The closing spring of a 12 kV switch stands in a tubular cage, and a rod through its middle pulls the contacts shut. This part is the bottom of the cage, on which the spring stands.

Datum: the cage's axis and the face under the spring; mm.

- Spring: 43 outside, wire 6, up to 2,020 N.
- Tube round the spring: bore 45, outside 48, standing on the same face and fixed to the part.
- Two upright steel straps, 24 wide, carry the part at its left and right. Their inner faces are 51 apart.
- Pull rod: 12 diameter. As the drive's cranks swing, its axis at this level moves up to 4.8 forward and 4 back. The play of its upper guide in the tube can add 0.2. It must never touch.
- The spring is let go suddenly at each closing, 1,000 times in all.
- 1,200 a year, for dusty rooms at −5 to +40 °C with some condensation.

The spring presses on a ring of 37 mm mean diameter while the straps hold only the two sides, so the floor is a beam 51 mm long with a hole at its weakest point.

The hole comes first. The rod sweeps 12 + 2 x (4.8 + 0.2) = 22 mm. A hole of 22 mm would leave no clearance, and the rod could scrape its lower edge. So the hole is 24 mm, which leaves 1 mm at the rod's furthest swing. That is still well inside the spring's 31 mm bore, and the end coil is supported all round.

Half the load, 1,010 N, acts 11.8 mm from the middle and is carried at 25.5 mm, which gives 13.8 N·m. Across a hole of 24 mm, 24 mm of width remains. At 8 mm thick the stress is 13,800 / (24 x 8² / 6) = 54 MPa, which leaves S235 a wide margin for the sudden release.

The plate is 48 mm deep, like the tube. Corners of 12 mm radius leave a straight side of 24 mm, exactly the strap's width, for the weld. It is laser cut flat, welded to tube and straps, then zinc plated with them.

The part in build123d (millimetres):

```python
"""Cage floor. The closing rod sways in its hole. z = 0 is the underside; the spring stands on the face at z = 8."""

from build123d import *

Z = Vector(0, 0, 1)
CUT = Mode.SUBTRACT
STRAP_X = 25.5
CAGE_PLATE = 8
CAGE_TUBE = (45, 48, 188)


def level(z=0):
    return Plane.XY.offset(z)


def outline(plane, points):
    """A polygon; a third number rounds that corner."""
    with BuildSketch(plane) as sketch:
        Polygon(*[p[:2] for p in points], align=None)
        for p in points:
            if len(p) > 2:
                fillet(sketch.vertices().sort_by_distance((*p[:2], 0))[0], p[2])
    return sketch.sketch


def oblong(plane, across, up, radius):
    return outline(plane, [(across[0], up[0], radius), (across[1], up[0], radius), (across[1], up[1], radius), (across[0], up[1], radius)])


def both(half, middle=0):
    return middle - half, middle + half


def boss(d, starts, way, length, mode=Mode.ADD):
    with Locations([Plane(start, z_dir=way) for start in starts]):
        Cylinder(d / 2, length, align=(Align.CENTER, Align.CENTER, Align.MIN), mode=mode)


def drill(d, starts, way, length):
    boss(d, starts, way, length, CUT)


with BuildPart() as plate:
    extrude(oblong(level(), both(STRAP_X), both(CAGE_TUBE[1] / 2), 12), CAGE_PLATE)
    drill(24, [(0, 0, 0)], Z, CAGE_PLATE)

result = plate.part
```
